Inside a 125 A breaker this lever joins the moulded handle to two snap springs. Datum: its pivot, lever upright, Y toward the handle. It swings 14.5° each way; on is toward +X.

- Pivots: 5 mm studs, 2 mm long, inside frame cheeks 24.8 mm apart.
- Handle: a saddle 16.2 mm long over Y 35.5 to 37, with one 2.9 mm screw from below.
- Springs: 7.2 mm thick, 6.85 mm off the middle, on a 3 x 24 mm pin at (1, 30). Each pulls up to 86 N toward the pivot.
- Reset: a 3 x 24 mm pin at (−12.5, 23) carries a roller 21 mm long.
- Safety: a 3 mm cross pin in the contact linkage stands at (−25, −11.5) when shut and (−21.2, −14.2) when open, seen from the frame. If the contacts weld, the lever must meet it soon after the middle; otherwise it must pass.
- Crossbar: the contacts' shaft, 10 mm square, runs across through the lever at (−15.5, −2) and turns 20° as they open. The lever must clear it.

5,000 a year, greased for life.

Springs and roller sit in the middle, so the lever is a fork: two cheeks and a web, folded from 1.5 mm DC01 on a multi-slide and zinc-plated. It is 24.4 mm wide, 0.2 mm a side inside the frame, and leaves 21.4 mm for the roller.

The pivot seats are slots 5.2 mm wide, open at the bottom. The lever drops over the studs, and the springs hold it there. With 172 N on two cheeks, each seat bears 86/(5 x 1.5) = 11.5 MPa.

The web is 16 mm long with its top at Y 37. It fills the handle's saddle, and a 3.2 mm hole passes the screw. The reset pin's seats are reamed in line to 2.98 mm, so a solid pin holds by its fit; the spring pin gets plain 3 mm holes.

Each cheek runs out to a horn with a 50° face. With the contacts open, it still clears the safety pin by 0.3 mm at the end of the swing. If they are welded, the pin stays further out and stops the horn. The notch between horn and pivot clears the crossbar by 0.7 mm or more, however the two stand.

The part in FreeCAD (millimetres):

```python
"""Handle lever. A horned fork with two cross pins: on one the main springs pull it onto its pivots, and a roller on the other resets the tripped breaker."""

from math import atan2, cos, degrees, dist, radians, sin, tan

import FreeCAD as App
import Part
from FreeCAD import Vector

PLAY = 0.2  # on the diameter of moulded and punched pivots and seats
TAPPING_HOLE = {2.9: 3.2, 3.5: 4, 3.9: 4.2}
MAIN_SPLIT = 24
CROSSBAR_AT = (-17, MAIN_SPLIT)
CROSSBAR_OPEN = 20
MECH_T = 1.5
MECH_PIN = 3
MECH_SEAT = 2.98  # reamed; it grips a solid pivot pin, ISO 2338 m6
PIVOT_D = 5
HORN_PIN = (-26.5, 14.5)
LEVER_PIVOT, LEVER_W, LEVER_TOP, LEVER_WEB = (-1.5, 26), 24.4, 37, 16
LEVER_SPRING_PIN = (1, 30)
LEVER_RESET_PIN = (-12.5, 23)
HORN_X, HORN_SLANT, HORN_GAP = (-28.2, -23), 50, 0.3  # the tip of the cheek's horn, and its gap to the safety pin at the end of the swing, contacts open
LEVER_CHEEK = [(HORN_X[1], 12, 8), (-5.5, 12, 6), (-5.5, -3, 1.5), (5.5, -3, 1.5), (5.5, 20, 6), (8, 29, 6), (8, 34), (-8, 34), (-8, 30, 2),
               (-18, 26.5, 10), (-30.5, 9, 20)]
MAIN_THROW = 14.5


def turned(point, angle, about=(0, 0)):
    x, y, a = point[0] - about[0], point[1] - about[1], radians(angle)
    return (about[0] + x * cos(a) - y * sin(a), about[1] + x * sin(a) + y * cos(a))


def plus(a, b):
    return (a[0] + b[0], a[1] + b[1])


def polar(start, length, angle):
    return plus(start, turned((length, 0), angle))


def bearing(a, b):
    return degrees(atan2(b[1] - a[1], b[0] - a[0]))


HORN_PIN_OPEN = turned(HORN_PIN, CROSSBAR_OPEN, CROSSBAR_AT)
HORN_FACE = polar(polar((0, 0), dist(LEVER_PIVOT, HORN_PIN_OPEN), bearing(LEVER_PIVOT, HORN_PIN_OPEN) - MAIN_THROW), MECH_PIN / 2 + HORN_GAP, 90 + HORN_SLANT)
HORN_TIP = [(x, HORN_FACE[1] + (x - HORN_FACE[0]) * tan(radians(HORN_SLANT)), MECH_T / 2) for x in HORN_X]


def outline(corners):
    """A closed outline with rounded corners."""
    points = [Vector(c[0], c[1], 0) for c in corners]
    joints = []  # start, middle and end of each corner's arc
    for i, corner in enumerate(corners):
        point = points[i]
        if len(corner) == 2:
            joints.append((point, None, point))
            continue
        radius = corner[2]
        back = (points[i - 1] - point).normalize()
        ahead = (points[(i + 1) % len(points)] - point).normalize()
        half = back.getAngle(ahead) / 2
        inward = (back + ahead).normalize()
        reach = radius / tan(half)
        joints.append((point + back * reach, point + inward * (radius / sin(half) - radius), point + ahead * reach))
    edges = []
    for (start, middle, end), (following, _, _) in zip(joints, joints[1:] + joints[:1]):
        if middle is not None:
            edges.append(Part.Arc(start, middle, end).toShape())
        if end.distanceToPoint(following) > 1e-6:
            edges.append(Part.makeLine(end, following))
    return Part.Face(Part.Wire(edges))


def disc(diameter, centre):
    return Part.makeCylinder(diameter / 2, MECH_T, Vector(centre[0], centre[1], 0))


# cheek
r = (PIVOT_D + PLAY) / 2
slot = Part.Face(Part.Wire([
    Part.Arc(Vector(r, 0, 0), Vector(0, r, 0), Vector(-r, 0, 0)).toShape(),
    Part.makeLine(Vector(-r, 0, 0), Vector(-r, -PIVOT_D, 0)),
    Part.makeLine(Vector(-r, -PIVOT_D, 0), Vector(r, -PIVOT_D, 0)),
    Part.makeLine(Vector(r, -PIVOT_D, 0), Vector(r, 0, 0)),
])).extrude(Vector(0, 0, MECH_T))
cheek = outline(LEVER_CHEEK + HORN_TIP).extrude(Vector(0, 0, MECH_T))
cheek = cheek.cut(slot)
cheek = cheek.cut(disc(MECH_PIN, LEVER_SPRING_PIN))
cheek = cheek.cut(disc(MECH_SEAT, LEVER_RESET_PIN))

# web, bent toward the cheeks at a radius of one thickness
outside, inside, foot = LEVER_W / 2, LEVER_W / 2 - MECH_T, LEVER_TOP - 2 * MECH_T
web = outline([
    (outside, foot), (outside, LEVER_TOP, 2 * MECH_T), (-outside, LEVER_TOP, 2 * MECH_T), (-outside, foot),
    (-inside, foot), (-inside, LEVER_TOP - MECH_T, MECH_T), (inside, LEVER_TOP - MECH_T, MECH_T), (inside, foot),
]).extrude(Vector(0, 0, LEVER_WEB))
web.Placement = App.Placement(Vector(-LEVER_WEB / 2, 0, 0), App.Rotation(Vector(0, 1, 0), 90))

lever = web.multiFuse([cheek.translated(Vector(0, 0, -outside)), cheek.translated(Vector(0, 0, inside))])
lever = lever.cut(Part.makeCylinder(TAPPING_HOLE[2.9] / 2, LEVER_TOP, Vector(0, 0, 0), Vector(0, 1, 0)))

result = lever.removeSplitter()
Part.show(result)
```
